Design the rear wall of a drone's removable payload nose, which lies against the pod. Sizes are from the centre plane and down from the boom's axis. The nose's skin leaves a space 137 mm wide, from 39 to 208 mm down, with 30 mm wide joint strips inside it at top and bottom centre. Two 6 mm locating pins sit 46 mm either side at 72 mm down, each with a 20 mm reinforcing ring in front. A 20 × 8 mm electrical plug lies between them. A 3 mm deck meets the wall from 98 to 101 mm down, and two upright 3 mm knees meet it 56 mm either side, from 135 to 165 mm down. The pod's battery, 90 mm wide and from 118 to 182 mm down, projects forwards through the wall; its 28 mm wide support tongue reaches 186 mm down, and the tip of the battery's screw in that tongue 190 mm. The nose slides on over both. The nose carries 1.1 kg at up to 4 g. Yearly need: 40.

Every neighbour meets this wall as a flat outline, a hole or a tab, so a plate cut by laser does the whole job without tooling. Plywood of 3 mm is light and bonds well to the deck and the skin.

The outline fills the skin with a thin gap for glue and steps in where the joint strips lie. The pin holes are 6.1 mm, for bonding; the rings in front lengthen their seats. The plug's window is 20.2 × 8.2 mm.

The deck's two tabs enter slots of 24.2 × 3.2 mm, 30 mm either side of the centre. The knees have slots of 30.2 × 3.2 mm. So the 43 N of payload load reaches the wall through wood edges as well as glue.

A window 94 mm wide, from 112 to 193 mm down, lets the battery through with 2 mm at each side and clears the tongue, and the tip of its screw by 3 mm. It leaves 7 mm of wood between its edge and each knee's slot. Corners of 6 mm keep cracks from starting.

The part in CadQuery (millimetres):

```python
"""Nose bulkhead."""

from math import radians, sin, sqrt, tan
import cadquery as cq

LEFT, RIGHT = -1, 1
SIDES = (LEFT, RIGHT)
GLUE = 0.1  # bond line
HALF_WIDTH = 70
WALL = 1.1
DRAFT = 3
SHELL_GLUE = 0.15
NOSE_JOINT, BELLY, DECK, BILL = 348, -209, -38, -106
FUSELAGE = [
    ((130, BILL), (205, -92), (2, 6), 12),
    ((134, -72), (208, -84), (2, 3), 16),
    ((202, DECK), (245, -70), (2, 3), 70),
    ((415, DECK), (482, -70), (3, 3), 10),
    ((417, 44), (496, 22), (3, 6), 34),
    ((492, 44), (520, 22), (3, 6), 25),
    ((555, 36), (570, 18), (3, 6), 25),
    ((830, 26), (775, 10), (2, 6), 30),
    ((948, 24), (800, 8), (1, 6), 12),
    ((946, -32), (798, -32), (1, 2), 20),
    ((880, -163), (780, -165), (1, 2), 48),
    ((797, BELLY), (752, -193), (2, 6), 45),
    ((286, BELLY), (328, -193), (3, 6), 52),
    ((264, BILL), (312, -92), (3, 6), 8),
]
STRIP = 1.2
STRIP_WIDTH = 30
PLY, SLOT_PLAY, TAB, TAB_Y = 3, 0.2, 24, 30
NOSE_PINS, NOSE_PLUG_Z, NOSE_DECK = [(-46, -72), (46, -72)], -72, (160, -101)
NOSE_PIN = (6, 20)
KNEE_Y = 56
KNEE_TABS = ((329, 339), (-165, -135))
PLUG = (20, 8, 14)


def inset(points, by):
    """A clockwise polygon with each side moved inward."""
    moved = []
    for before, p, after in zip(points[-1:] + points, points, points[1:] + points[:1]):
        a, b = (p - before).normalized(), (after - p).normalized()
        moved.append(p + cq.Vector(a.y + b.y, -a.x - b.x) * (by / (1 + a.dot(b))))
    return moved


def contour(share, wall):
    """The fuselage's side view at a share of its half width, or that of the room inside the wall."""
    outside = [cq.Vector(*row[0]) for row in FUSELAGE]
    seam, drafted = inset(outside, wall), inset(outside, wall + share * HALF_WIDTH * tan(radians(DRAFT)))
    points = []
    for p, (_, flank, fullness, _) in zip(drafted, FUSELAGE):
        points.append(cq.Vector(*[a + (b - a) * (1 - sqrt(1 - share ** n)) for a, b, n in zip(p.toTuple(), flank, fullness)]))
    outline = cq.Workplane("XZ", origin=(0, -share * (HALF_WIDTH - wall), 0))
    for k, row in enumerate(FUSELAGE):
        ends = []
        for j in (k - 1, (k + 1) % len(points)):
            side = outside[j] - outside[k]
            reach = min(row[3], 0.48 * side.Length) - (seam[k] - outside[k]).dot(side.normalized())
            ends.append(points[k] + (points[j] - points[k]) * (reach / (seam[j] - seam[k]).Length))
        if k:
            outline = outline.lineTo(ends[0].x, ends[0].y)
        outline = outline.bezier([(p.x, p.y) for p in (ends[0], points[k], ends[1])])
    return outline.close().val()


def fuselage(wall=0):
    """The left half of nose and pod as one body; with a wall, the room inside it."""
    return cq.Solid.makeLoft([contour(sin(radians(a)), wall) for a in range(0, 91, 10)])


def beside_seam(wall):
    """The room inside a wall for half a strip's width to the left of the seam, and a little more."""
    return cq.Solid.makeLoft([contour(k * 0.6 * STRIP_WIDTH / HALF_WIDTH / 2, wall) for k in range(3)])


def room_on(x, room):
    """The left half of the room inside the shell where a plane cuts it, laid flat, as a ply."""
    plane = cq.Plane.named("YZ", origin=(x, 0, 0))
    face = room.intersect(cq.Face.makePlane(600, 600, plane.origin, plane.zDir)).Faces()[0]
    return cq.Workplane(obj=cq.Solid.extrudeLinear(plane.toLocalCoords(face), cq.Vector(0, 0, PLY)))


def station(x):
    """The room inside the shell and its seam strips at x: across in x, up in y."""
    return (
        room_on(x, fuselage(WALL + SHELL_GLUE))
        .cut(cq.Workplane().box(STRIP_WIDTH + 2 * SLOT_PLAY, 600, 3 * PLY))
        .union(room_on(x, beside_seam(WALL + 2 * SHELL_GLUE + STRIP)))
        .mirror("YZ", union=True)
    )


window = (
    cq.Workplane(origin=(0, (-193 - 112) / 2, 0))
    .rect(2 * 47, 193 - 112)
    .extrude(PLY)
    .edges("|Z")
    .fillet(6)
)

frame = (
    cq.Workplane(obj=station(NOSE_JOINT - PLY).val())
    .pushPoints(NOSE_PINS)
    .circle((NOSE_PIN[0] + GLUE) / 2)
    .cutBlind(PLY)
    .pushPoints([(0, NOSE_PLUG_Z)])
    .rect(PLUG[0] + 2 * GLUE, PLUG[1] + 2 * GLUE)
    .cutBlind(PLY)
    .pushPoints([(side * TAB_Y, NOSE_DECK[1] + PLY / 2) for side in SIDES])
    .rect(TAB + SLOT_PLAY, PLY + SLOT_PLAY)
    .cutBlind(PLY)
    .pushPoints([(side * KNEE_Y, sum(KNEE_TABS[1]) / 2) for side in SIDES])
    .rect(PLY + SLOT_PLAY, KNEE_TABS[1][1] - KNEE_TABS[1][0] + SLOT_PLAY)
    .cutBlind(PLY)
    .cut(window)
)

result = frame
```
